- Job: one of a row of supports that carry a filled 25 kg paper bag from below in a pneumatic gripper.
- It hangs from a steel bar 38.1 mm square, in a vertical through hole of 12.5 mm. The datum is the bar's top face on the hole's axis.
- The bag's underside lies 200.5 mm below the datum. Its height must be adjustable, so that the whole row can be levelled.
- The bag's edge is 38 mm sideways from the axis. Support must reach at least 145 mm from the axis, and nothing may pass the gripper's middle at 235 mm.
- Neighbours in the row stand 62 mm away.
- Load: 15 N when shared evenly by both rows of eight, and up to 250 N at the free end when a bag lands badly.
- The bar swings 60° to let the bag go, so the support slides out along the paper.
- Abrasive dust, rough handling.
- 4,800 a year.

The support has to leave a small hole, drop past the bag's side and turn in under it, so a single bent bar does the whole job with no joint to catch the paper. I reach 165 mm from the axis, which leaves 70 mm to the middle.

The bending moment runs up the vertical leg into the thread, whose root is the weakest section: 250 N × 165 mm / 94 mm³ = 440 MPa. Mild steel would stay bent, so it is 42CrMo4, hardened and tempered. The bar is 11.1 mm thick; its end is turned to 10.8 mm, and rolling raises an M12 thread on it. The thread is 72 mm long, enough for a nut above and below the 38 mm bar with some length left to level the row.

The bend has a 30 mm radius on the centreline. Threading and bending are done soft, before hardening. Nickel plating keeps rust off the sliding face.

Cut off square, the free end would have a sharp rim that can tear the paper as the support slides out. So the rim is rounded to a 3 mm radius. The leg keeps its full height up to 162 mm from the axis, still past the 145 mm needed.

CAD program (OpenSCAD, mm):

```openscad
// Finger. Z = 0 is the thread's upper end, 14 mm above the datum on the bar's top face; the free end points to +X.
//
// BAR_Z (the bar's middle) and FINGER_Z (the lower leg's centreline) are heights from the top of the gripper's plate.

$fn = 192;
eps = 0.01;

BAR = 38.1;
BAR_Z = -291;
FINGER_D = 11.112;
FINGER_Z = -478;
FINGER_REACH = 165;
FINGER_BEND = 30;
FINGER_TIP = 3;  // radius on the free end's rim, which slides along the paper

FINGER_TOP = BAR_Z + BAR / 2 + 14;
FINGER_THREAD = 72;
FINGER_DROP = FINGER_TOP - FINGER_Z;

module rod(d, z0, z1) {
    translate([0, 0, z0]) cylinder(d = d, h = z1 - z0);
}

// Rod from z0 to z1 with its upper rim rounded
module tipped_rod(d, z0, z1, r) {
    rotate_extrude()
        polygon([
            [0, z0],
            [d / 2, z0],
            for (a = [0 : 3 : 90]) [d / 2 - r + r * cos(a), z1 - r + r * sin(a)],
            [0, z1]
        ]);
}

module bend() {
    translate([FINGER_BEND, 0, FINGER_BEND - FINGER_DROP])
        rotate([90, 0, 0])
            rotate(180)
                rotate_extrude(angle = 90)
                    translate([FINGER_BEND, 0]) circle(d = FINGER_D);
}

union() {
    // Upper leg
    rod(FINGER_D, FINGER_BEND - FINGER_DROP - eps, -FINGER_THREAD + eps);
    bend();
    // Lower leg
    translate([0, 0, -FINGER_DROP])
        rotate([0, 90, 0])
            tipped_rod(FINGER_D, FINGER_BEND - eps, FINGER_REACH, FINGER_TIP);
    // Thread
    rod(12, -FINGER_THREAD, 0);
}
```
